This hand latch keeps a folding drone arm open. Take the latch pivot's axis and the hub plate's top face as datum, with +x pointing out along the arm.

- Pivot: a shoulder screw, 7.96 mm. Its 11.9 mm head has its underside 10 mm above the plate. A collar 8.6 mm across and 2.8 mm long sits below the head.
- Wave spring under the head: 11.6 mm outside, 12 N at 5 mm height.
- Catch: an upright 6 mm steel pin on the arm, at x = 21, standing 7.3 mm above the plate.
- The latch draws the arm onto a stop. Its shims, 0.1 to 0.9 mm, are picked at assembly so that the shut latch leaves no play.
- An M3 screw head, 5.5 mm across, stands at x = 3, y = 15.5. The latch may open anticlockwise until it meets this.

Closing must draw the pin inward and remove play. Vibration must not open the latch, and a half-shut latch must be visible. The pin pulls outward with up to 1,150 N. Outdoors, used by hand at every flight. 1,200 a year.

I make it a flat hook that turns on the screw and can also lift. The pin runs in a groove 6.8 mm wide and 5.5 mm deep in its underside. The groove's outer flank rises 3° as a cam; that is well below the friction angle, so the pin can't drive it open.

At the groove's end a 7 mm hole lets the hook drop 1.8 mm over the pin. On the way there it rides on the pin's top and stands 1.8 mm too high, which the user can see and feel. Fully open, it clears the pin and lies as low as when shut, so the user must also see that the hook points straight out along the arm; open, it points 25° aside. To open or close it, one lifts it against the spring. The spring sits in a 12 mm seat, 5 mm above the underside, and the collar ends the lift at 2.2 mm.

The hook is 13 mm thick, so the screw head ends flush with its top. About 8 mm of metal remains outside the pin, which bears on the groove's flank with 1,150 / (6 x 5.5) = 35 MPa.

It is milled from 7075 and hard anodised, because the pin slides along the cam at every use.

The model, in CadQuery:

```python
"""Latch. A hook that turns about the origin. The outer flank of its groove is a self-locking cam, which draws the arm onto its stop.
At the groove's end it drops with a hole over the pin, and can't turn back until it is lifted."""

import math
import cadquery as cq

bracket_screws = [(r, t) for r in (136, 166) for t in (-15.5, 15.5)]
latch_r = 163
catch_r = 184
catch_d = 6
latch_t, latch_tail, latch_head, latch_reach = 13, 8, 12, 20
latch_slot, latch_slope, latch_roof = 6.8, 3, 5.5  # the groove in its underside: width, degrees of its cam, depth
latch_lock_d = 7
latch_seat = 5
latch_seat_d = 12
latch_bore = 8


def polar(r, angle, t=0):
    """The point r out along a direction and t to its left."""
    c, s = math.cos(math.radians(angle)), math.sin(math.radians(angle))
    return r * c - t * s, r * s + t * c


def latch_cam():
    """Centre and radius of the groove's middle line; its outer flank touches the pin when the latch is shut."""
    reach = catch_r - latch_r
    throw = reach * math.tan(math.radians(latch_slope))
    return (0, -throw), math.hypot(reach, throw) + (catch_d - latch_slot) / 2


def latch_lock_at():
    (x, y), radius = latch_cam()
    along, aside = polar(radius, latch_slope)
    return x + along, y + aside


def latch_range():
    """How far the latch opens before its flank meets the head of the bracket's screw."""
    x, y = bracket_screws[-1][0] - latch_r, bracket_screws[-1][1]
    lean = math.asin((latch_head - latch_tail) / latch_reach)
    return round(math.degrees(math.atan2(y, x) - lean - math.asin((latch_tail + 5.5 / 2) / math.hypot(x, y))), 1)


lean = math.degrees(math.asin((latch_head - latch_tail) / latch_reach))
tail, head = polar(latch_tail, 90 + lean), polar(latch_head, 90 + lean)
plan = (
    cq.Workplane("XY")
    .moveTo(tail[0], -tail[1])
    .lineTo(latch_reach + head[0], -head[1])
    .threePointArc((latch_reach + latch_head, 0), (latch_reach + head[0], head[1]))
    .lineTo(*tail)
    .threePointArc((-latch_tail, 0), (tail[0], -tail[1]))
    .close()
    .extrude(latch_t)
)

# where the pin leaves
mouth = (
    cq.Workplane("XY")
    .center(catch_r - latch_r - latch_slot / 2 + 15, latch_slot / 2 - 15)
    .rect(30, 30)
    .extrude(latch_t)
    .edges("|Z")
    .fillet(latch_slot / 2)
    .rotate((0, 0, 0), (0, 0, 1), -latch_range())
)

cam_centre, cam_r = latch_cam()
cam_end = latch_slope - latch_range()
cam_middle = (latch_slope + cam_end) / 2
inner, outer = cam_r - latch_slot / 2, cam_r + latch_slot / 2
groove = (
    cq.Workplane("XY", origin=(*cam_centre, 0))
    .moveTo(*polar(outer, latch_slope))
    .threePointArc(polar(outer, cam_middle), polar(outer, cam_end))
    .threePointArc(polar(cam_r, cam_end, -latch_slot / 2), polar(inner, cam_end))
    .threePointArc(polar(inner, cam_middle), polar(inner, latch_slope))
    .threePointArc(polar(cam_r, latch_slope, latch_slot / 2), polar(outer, latch_slope))
    .close()
    .extrude(latch_roof)
)

latch = (
    plan.cut(mouth)
    .edges("|Z")
    .filter(lambda e: e.Center().y < -5 and abs(e.Center().x - latch_reach) > 5 and e.Center().x > latch_tail)
    .fillet(1.2)
    .cut(groove)
    .faces(">Z")
    .workplane(origin=(0, 0, 0))
    .cboreHole(latch_bore, latch_seat_d, latch_t - latch_seat)
    .pushPoints([latch_lock_at()])
    .hole(latch_lock_d, latch_t - latch_roof)
)

result = latch
```
